This piece grips a galvanised pipe rail from below and drives a spray boom along it. The rail is 33.7 mm in diameter. The roller's axis runs 35.85 mm below the rail's axis. Springs press the roller up with 385 to 480 N, and its shaft passes up to 9.8 N m.

It goes on a stainless hub 28 mm in diameter and 50 mm long; leave the hub's ends bare. The rail's side supports come in level with its axis and need 6 mm below it free. Expect water, fertiliser, sun and 5 to 50 °C. Output is 600 a year.

Grip on a wet pipe calls for rubber, and EPDM stands water, fertiliser and sun. It is vulcanised onto the hub in a small mould. In shear the bond sees 9.8 N m / 14 mm = 700 N over 3,870 mm², about 0.2 MPa, so no mechanical lock is needed.

The groove's root is 40 mm in diameter. At the given shaft height the rail then sinks 1 mm into the rubber. The rubber must be 80 Shore A for the springs to press it in that far; a softer one would sink more and let the shaft ride higher. The groove radius is 17.85 mm, 1 mm more than the rail's, so the pipe presses hardest at the bottom and more lightly toward the flanks.

The outside diameter of 52 mm gives 6 mm flanges. Their tops stay 9.85 mm below the rail's axis, clear of the supports. The width of 44 mm leaves 3 mm of hub bare at each end, and 2 mm radii round the outer edges.

The model, in FreeCAD:

```python
"""Roller tyre. Vulcanised on its hub."""

import FreeCAD as App
import Part
from FreeCAD import Vector

RAIL_D = 33.7
GROOVE_R = RAIL_D / 2 + 1
ROLLER_ROOT = 40
ROLLER_D = 52
HUB_D = 28
TYRE_W = 44


def rail_groove(root):
    return Part.makeTorus(root / 2 + GROOVE_R, GROOVE_R)


base = Vector(0, 0, -TYRE_W / 2)

part = Part.makeCylinder(ROLLER_D / 2, TYRE_W, base)
part = part.makeFillet(2, [e for e in part.Edges if isinstance(e.Curve, Part.Circle)])
part = part.cut(rail_groove(ROLLER_ROOT))
part = part.cut(Part.makeCylinder(HUB_D / 2, TYRE_W, base))

result = part
Part.show(result)
```
